Each finger of a robot gripper stands on this part, which holds its root pin and driving worm. Datum: worm axis; x outward from the hand's centre, y up, z across, in mm.
- Root pin: 5 mm, at x 44.45, y 21.5, held across 31. Around it turn lugs 22.6 wide of radius 6.35, a wheel 8 wide of radius 17, and levers to z ±5.75, one resting at y 8.2.
- The finger's stops land on a flat at y 27.9.
- Worm: 19 mm bearing to x 27.5; 14 mm thread to x 50.5; 7 mm bush from x 51 to 59.
- Housing's outer pivot: a hollow 5 mm pin on the worm axis, in the same bush from x 56.2 outward.
- Motor mount: face x 22.4; M2.5 threads at radius 12.25, ±53° and 180° from up; 2.5 mm dowels at radius 12.5, ±150°.
- Spring leg, 0.8 mm, pointing down at x 51.55, z −7.85.
- Room: 31.6 wide, round below, to x 59.4.
- 710 N along the worm, either way.
- 600 a year.

The seats for the bearing and the nose bush must be in line, or the worm binds. I mill the part from 6061-T6 and cut both seats from the mount's face in one clamping, with a 15 mm bore between them for the 14 mm thread.

Outside it is 31 mm wide and round below the worm axis, so it fits its room with 0.3 mm to spare on each side. From above, three pockets step down and narrow: 23 mm wide for the lugs, 12.2 mm for the levers and the floor that one rests on, 8.8 mm for the wheel. That leaves two 4 mm cheeks for the root pin. The 710 N from the worm, shared by both, presses 355 / (5 × 4) = 18 MPa.

Three screws run the whole length from the outer end, their heads sunk 3 mm, so the finger comes off from outside once the housing's shell is off. The shell covers the lowest screw, and its pivot holds the nose bush. Two dowel holes in the inner face set its angle. The spring's leg bears on the outer wall of a 1.8 mm hole.

The model, in FreeCAD:

```python
"""Finger base."""

import FreeCAD as App
import Part
from FreeCAD import Vector
from math import cos, radians, sin, tan

PIVOT_Y = 44.45
HALF_W = 15.5
HEEL = 6.4
CHEEK = 11.5
LEVER_OUT = 5.75
LEVER_BOSS = 8.3
EDGE = 0.3
PIN = 5
BUSH_D = 7
HUB_ROOM = 13.3
WIRE = 0.8
BASE_COIL_R = 7.1
BASE_LEG_HOLE = 1.8
MODULE = 1
WHEEL_TEETH = 31
WORM_PITCH_D = 12
CENTRES = (MODULE * WHEEL_TEETH + WORM_PITCH_D) / 2
WHEEL_W = 8
BASE_IN, BASE_OUT, BASE_KNEE, BASE_LEAN = 22.4, 59, 16, 3.3
BASE_TOP = CENTRES + HEEL
BASE_POCKETS = [(25.4, 70, CHEEK, CENTRES - 8.2), (29.2, 70, LEVER_OUT + 0.35, CENTRES - HUB_ROOM), (31.5, 57, WHEEL_W / 2 + 0.4, 5.5)]  # from, to, half width, floor
BASE_SCREW_R, BASE_SCREWS, BASE_SEAT = 12.25, (53, -53, 180), 56
BASE_DOWEL_R, BASE_DOWEL_SIDES, DOWEL_DEPTH = 12.5, (150, -150), 4.5
THRUST_BEARING = (10, 19, 7, 12.9)
THRUST_AT = 20.5
NOSE_AT = 51
WORM_ROOM = 15
TIGHT = -0.02
FREE = 0.03
X, Y, Z = Vector(1, 0, 0), Vector(0, 1, 0), Vector(0, 0, 1)


def polar(r, angle):
    return r * cos(radians(angle)), r * sin(radians(angle))


def spin(profile, at=Vector(0, 0, 0), along=Z):
    """Revolves a half section (radius, z) about an axis from a point along a direction."""
    points = [Vector(r, 0, z) for r, z in profile]
    solid = Part.Face(Part.makePolygon(points + points[:1])).revolve(Vector(0, 0, 0), Z, 360)
    solid.Placement = App.Placement(at, App.Rotation(Z, along))
    return solid


def drilled(at, along, d, depth, blind=False, seat=()):
    """A hole from its mouth along a direction, with a counterbore (diameter, depth)."""
    r = d / 2
    mouth = [(seat[0] / 2, 0), (seat[0] / 2, seat[1]), (r, seat[1])] if seat else [(r, 0)]
    point = depth + (r / tan(radians(70)) if blind else 0)
    return spin([(0, 0), *mouth, (r, depth), (0, point)], at, along)


def reamed(at, along, d, depth, blind=False):
    """A reamed hole with a countersink; a blind one has its pilot hole run on deeper."""
    r = d / 2
    sink = round(2 * d) / 2 + 2 * EDGE
    end = [(0, depth)]
    if blind:
        pilot = round(20 * (d - 0.2)) / 20
        pilot_depth = depth + 0.8
        end = [(pilot / 2, depth), (pilot / 2, pilot_depth), (0, pilot_depth + pilot / 2 / tan(radians(70)))]
    return spin([(0, 0), (sink / 2, 0), (r, sink / 2 - r), (r, depth), *end], at, along)


BASE_COIL_Z = WIRE / 2 + 0.05 - LEVER_BOSS
THRUST_END, BASE_DOWELS = THRUST_AT + THRUST_BEARING[2], [polar(BASE_DOWEL_R, a) for a in BASE_DOWEL_SIDES]
NOSE_BUSH = reamed(Vector(BASE_OUT, 0, 0), -X, BUSH_D + TIGHT, BASE_OUT - NOSE_AT)  # one bush takes the worm's nose and the housing's outer pivot
BASE_HOLES = [
    *[drilled(Vector(BASE_OUT, *polar(BASE_SCREW_R, a)), -X, 2.7, BASE_OUT - BASE_IN, seat=(4.8, BASE_OUT - BASE_SEAT)) for a in BASE_SCREWS],
    reamed(Vector(PIVOT_Y, CENTRES, HALF_W), -Z, PIN, 2 * HALF_W), NOSE_BUSH,
    *[reamed(Vector(BASE_IN, y, z), X, 2.5 + FREE, DOWEL_DEPTH, True) for y, z in BASE_DOWELS],
    drilled(Vector(PIVOT_Y + BASE_COIL_R - (BASE_LEG_HOLE - WIRE) / 2, BASE_POCKETS[0][3], BASE_COIL_Z), -Y, BASE_LEG_HOLE, 2.6, blind=True)]  # the spring's leg bears on its outer wall
BASE_BORE = [(0, BASE_IN), (THRUST_BEARING[1] / 2 + EDGE, BASE_IN), (THRUST_BEARING[1] / 2, BASE_IN + EDGE), (THRUST_BEARING[1] / 2, THRUST_END), (WORM_ROOM / 2, THRUST_END), (WORM_ROOM / 2, NOSE_AT), (0, NOSE_AT)]

# Section across X: a round belly with straight sides
belly = Part.Arc(Vector(BASE_IN, 0, HALF_W), Vector(BASE_IN, -HALF_W, 0), Vector(BASE_IN, 0, -HALF_W)).toShape()
sides = Part.makePolygon([Vector(BASE_IN, 0, -HALF_W), Vector(BASE_IN, 50, -HALF_W), Vector(BASE_IN, 50, HALF_W), Vector(BASE_IN, 0, HALF_W)])
base = Part.Face(Part.Wire([belly] + sides.Edges)).extrude(X * (BASE_OUT - BASE_IN))

# Side view, with the knee and the top corner rounded
corners = [(BASE_IN, -20), (BASE_OUT, -20), (BASE_OUT, BASE_KNEE), (BASE_OUT - BASE_LEAN, BASE_TOP), (BASE_IN, BASE_TOP)]
points = [Vector(x, y, -20) for x, y in corners]
side = Part.Face(Part.makePolygon(points + points[:1])).extrude(Z * 40)
for (x, y), radius in ((corners[2], 20), (corners[3], 2.5)):
    side = side.makeFillet(radius, [e for e in side.Edges if e.CenterOfMass.distanceToPoint(Vector(x, y, 0)) < 0.01])
base = base.common(side)

for start, end, half, floor in BASE_POCKETS:
    pocket = Part.makeBox(end - start, 40 - floor, 2 * half, Vector(start, floor, -half))
    pocket = pocket.makeFillet(min(2.6, half - 0.1), [e for e in pocket.Edges if e.BoundBox.YLength > 1])
    base = base.cut(pocket)
base = base.cut(spin(BASE_BORE, along=X))
for hole in BASE_HOLES:
    base = base.cut(hole)

result = base
Part.show(result)
```
